- Hand-pushed latch that closes the joint between two manifold blocks and keeps it closed.
- Datum: x from the joint face, y from the blocks' front face, z from the rail's underside. The rear face is at y = 95.
- It hooks a pin on the axis y = 48.8, z = 15: neck 2.6 mm, head 5 mm, underside of the head at x = 4.6.
- It slides from the rear in a plastic channel centred on z = 15 and 7.7 mm high at its front end, y = 44.7, from where its roof rises 0.5° toward the rear. The channel's near wall is at x = 3.0 beside the pin and slopes 1 in 10, nearer the joint toward the rear, until it reaches x = 2.1 at y = 57.4. From y = 59.2 to 75.4 the channel's floor is open down to the finger, whose top is at z = 9.4 ahead of the hook. Behind y = 75.4 the channel widens to x = 2.1 to 6.8 and z = 9.4 to 19.1. A 5.4 mm hole surrounds the pin.
- A sprung finger below, with its hook at y = 72.6 and crest at z = 10.75, must stop and hold the latch 6 mm back.
- Closing needs 138 N on the pin; pressure raises this to 390 N. Faces are greased, friction about 0.15.
- Joints repeat every 10.5 mm. 120,000 a year.

The pin's head rests on only about 6 mm² of fork, so 390 N gives 65 MPa, and the 138 N that stays on for years gives 23 MPa. Plastic would creep, and I die-cast the latch in aluminium. Casting also forms the edge details and knob in one shot.

The blade is 2 mm thick and tapers 1 in 10 toward its tip, to match the channel. Closing the joint takes 138 x (0.1 + 0.3) = 55 N, within reach of a thumb. Friction on the two faces, 0.3 together, exceeds the 0.1 taper, so the wedge can't back out.

The fork's slot is 2.9 mm wide for the 2.6 mm neck. At 7.4 mm high, the blade reaches 1 mm past the pin's hole on each side and bears on solid wall.

On the lower edge, a tooth meets the finger's hook after 6 mm, and a small bump rides over it to hold the latch open. The knob is 14 x 6 mm and stands 3 mm clear of the rear face, so a blade can pry it back.

CAD program (build123d, mm):

```python
"""Latch. Greased and pushed in with about 55 N, it draws the joint's faces together and locks itself; a blade behind the knob draws it back."""

from math import copysign, radians, tan
from build123d import *

DRAFT = 0.5
CORE_R = 0.6
SLOPE = tan(radians(DRAFT))
DEPTH = 95
PAWL_POCKET = (59.2, 75.7, 3.3, 17.5)
DRAW_Y = 48.8
DRAW_Z = 15
NECK_D = 2.6
HEAD_X = 4.6
LATCH_T, LATCH_H, WEDGE_T, TAPER, FORK_L, LATCH_TRAVEL, TAKE_UP, LATCH_PLAY = 2, 7.4, 1.6, 0.1, 2.8, 6, 1.3, 0.15
KNOB_Y, KNOB_T, KNOB_W, KNOB_H = DEPTH + 4, 2, 6, 14
PAWL_Y = 72.6
PAWL_Z = 9.4
PAWL_H = 1.35
DETENT = 0.55


def rect(u0, u1, v0, v1):
    return [(u0, v0), (u1, v0), (u1, v1), (u0, v1)]


def around(u, v, width, height):
    return rect(u - width / 2, u + width / 2, v - height / 2, v + height / 2)


side = Plane.YZ.offset


def outline(points, inset=0, radius=CORE_R):
    with BuildSketch() as sketch:
        Polygon(*points, align=None)
        if inset:
            offset(amount=-inset, kind=Kind.INTERSECTION)
        if radius:
            fillet(sketch.vertices(), radius)
    return sketch.sketch


def drafted(points, plane, depth, inset=0, radius=CORE_R):
    """A prism with rounded corners that narrows with the draft as it leaves the plane."""
    with BuildPart() as form:
        extrude(outline(points, inset, 0), depth)
        draft(form.faces().filter_by(Plane.XY, reverse=True), Plane.XY, copysign(DRAFT, depth))
        if radius:
            fillet(form.edges().group_by(Axis.Z)[1], radius)
    return plane * form.part


tip, top, low, heel = DRAW_Y - FORK_L, DRAW_Z + LATCH_H / 2, DRAW_Z - LATCH_H / 2, PAWL_Z + LATCH_PLAY
stop, notch, bump, guide = PAWL_Y - LATCH_TRAVEL, heel + PAWL_H, DETENT + LATCH_PLAY, PAWL_POCKET[1] + 0.7
with BuildPart() as latch:
    with BuildSketch(side(HEAD_X)):
        Polygon((tip, top), (tip, low), (stop - 4.5, low), (stop - 1, heel), (stop, heel), (stop, notch), (stop + 0.9, notch),
                (stop + 0.9 + bump, notch - bump), (stop + 0.9 + 3 * bump, notch), (guide, notch), (guide, heel), (KNOB_Y, heel),
                (KNOB_Y, top + (KNOB_Y - tip) * SLOPE), align=None)
        with Locations((tip, DRAW_Z)):
            SlotCenterToCenter(2 * (FORK_L + TAKE_UP), NECK_D + 2 * LATCH_PLAY, mode=Mode.SUBTRACT)
    extrude(amount=-LATCH_T)
    split(bisect_by=Plane((HEAD_X - WEDGE_T, DRAW_Y, 0), z_dir=(1, TAPER, 0)))
    split(bisect_by=Plane((HEAD_X, tip + 0.6, 0), z_dir=(-2, 1, 0)))
    add(drafted(around(KNOB_Y, DRAW_Z, KNOB_T, KNOB_H), side(HEAD_X - LATCH_T), KNOB_W))
    add(drafted(rect(guide, KNOB_Y, DRAW_Z - LATCH_T / 2, DRAW_Z + LATCH_T / 2), side(HEAD_X), LATCH_T))

result = latch.part
```
